Inside an optical position sensor, a lamp must shine through a spinning glass disc, and dust must stay off both. Design the part that encloses the disc and holds the lamp.

Datum: centre of the sensor's metal base, z away from it. The base is 49 mm across, with M2.5 threads at 22 mm radius, at 90, 210 and 330 degrees. The disc, 36 mm across, spins between z = 2.35 and 3.35. A 52 mm circuit board lies at z = 11, held by the same screws. A 10 mm hole in its middle lets a key reach the screw that fixes the disc's hub to the shaft. Nine pins, 1.27 mm apart in a row at y = -21, rise to it from below.

The lamp is a 4.7 mm can with a 5.4 mm rim, 0.4 thick. It points at the disc at (0, -14.5), rim from z = 9.8 to 10.2, lens tip at z = 4.7. Other screws need access outside 56 mm diameter. 95 °C; 20,000 a year.

The part is a ring with a roof over one side, a shape that moulds in one piece without slides. PBT with 30% glass keeps its shape at 95 °C and holds the lamp square.

The ring's wall is 1.5 mm thick. It reaches from the board down past the base's face by 1.5 mm, and this skirt centres it on the base with 0.2 mm play and closes the joint to dust. At about 52 mm outside it leaves the other screws free.

Three pillars, joined to the wall, carry the board at z = 11 and pass the screws. They stay about 1 mm clear of the disc's edge.

The lamp sits in an 8.2 mm boss. A counterbore 1.2 mm deep stops its rim at z = 9.8, and a 4.85 mm bore below guides the can. The boss ends at z = 5.5, over 2 mm above the disc. A slot in the roof lets the nine pins through.

The board closes the rest of the top, but dust can fall through its 10 mm middle hole onto the disc. The key needs that hole, so a 14 mm round of polyester film is stuck over it, on the board's outer face, once the hub's screw is tight. It laps the board by 2 mm all round, and its acrylic adhesive bears 95 °C. The board's designer is asked to keep that round free of parts. Whoever loosens the screw later peels the film off and sticks on a new one.

The part in CadQuery (millimetres):

```python
"""Emitter holder. A dust ring round the disc, with pillars for the main board and a seat for the emitter."""

from math import cos, radians, sin, tan
import cadquery as cq

DRAFT_PLASTIC = 0.6
CLEAR = {2: 2.2, 2.5: 2.9, 3: 3.4, 4: 4.5, 5: 5.5}  # clearance holes by thread
BASE_D = 49
TRACK_R = 14.5
HOLDER_H, HOLDER_WALL, HOLDER_SKIRT, HOLDER_PLAY = 11, 1.5, 1.5, 0.2  # the main board closes the top, and a 14 mm film the board's middle hole
PILLAR_R, PILLAR_ANGLES, PILLAR_D = 22, (90, 210, 330), 5.6
SEAT_D, SEAT_H, SEAT_SINK, SEAT_PLATE_W = 8.2, 5.5, 1.2, 17  # the emitter's seat
EMITTER_D = 4.7
EMITTER_RIM_D = 5.4
LINK_R = 21
LINK_PINS = 9
LINK_PITCH = 1.27


def polar(r, angle):
    return r * cos(radians(angle)), r * sin(radians(angle))


def around(r, angles):
    return [polar(r, a) for a in angles]


def lean(depth, draft):
    return depth * tan(radians(draft))


def cones(places, d, z0, z1, draft):
    """Drafted bosses or core pins: d across at z0, narrower toward z1."""
    return cq.Workplane("XY", origin=(0, 0, z0)).pushPoints(places).circle(d / 2).extrude(z1 - z0, taper=draft)


def holder_bore(z):
    return (BASE_D + HOLDER_PLAY) / 2 - lean(z, DRAFT_PLASTIC)


low, high, seat = holder_bore(-HOLDER_SKIRT), holder_bore(HOLDER_H), [(0, -TRACK_R)]
top = cq.Workplane("XY", origin=(0, 0, HOLDER_H))

link_slot = (
    top.center(0, -LINK_R)
    .rect(LINK_PINS * LINK_PITCH + 1, 2.4)
    .extrude(-HOLDER_WALL)
    .edges("|Z")
    .fillet(0.8)
)
plate = (
    top.center(0, -TRACK_R - 6)
    .rect(SEAT_PLATE_W, 12)
    .extrude(-HOLDER_WALL)
    .edges("|Z")
    .fillet(2)
    .intersect(top.circle(high + HOLDER_WALL / 2).extrude(-HOLDER_WALL))
    .cut(link_slot)
)

ring = (
    cq.Workplane("XZ")
    .polyline([(low, -HOLDER_SKIRT), (low + HOLDER_WALL, -HOLDER_SKIRT), (high + HOLDER_WALL, HOLDER_H), (high, HOLDER_H)])
    .close()
    .revolve(360, (0, 0, 0), (0, 1, 0))
)
holder = ring.union(plate)

pillar = PILLAR_D + 2 * lean(HOLDER_H, DRAFT_PLASTIC)
post = (
    top.moveTo(high + HOLDER_WALL / 2, -pillar / 2)
    .lineTo(high + HOLDER_WALL / 2, pillar / 2)
    .lineTo(PILLAR_R, pillar / 2)
    .threePointArc((PILLAR_R - pillar / 2, 0), (PILLAR_R, -pillar / 2))
    .close()
    .extrude(-HOLDER_H, taper=DRAFT_PLASTIC)
)
for angle in PILLAR_ANGLES:
    holder = holder.union(post.rotate((0, 0, 0), (0, 0, 1), angle))

result = (
    holder.union(cones(seat, SEAT_D, HOLDER_H, HOLDER_H - SEAT_H, DRAFT_PLASTIC))
    .cut(cones(around(PILLAR_R, PILLAR_ANGLES), CLEAR[2.5] + 0.1, 0, HOLDER_H, DRAFT_PLASTIC))
    .cut(cones(seat, EMITTER_RIM_D + 0.3, HOLDER_H, HOLDER_H - SEAT_SINK, DRAFT_PLASTIC))
    .cut(cones(seat, EMITTER_D + 0.15, HOLDER_H - SEAT_SINK, HOLDER_H - SEAT_H, DRAFT_PLASTIC))
)
```
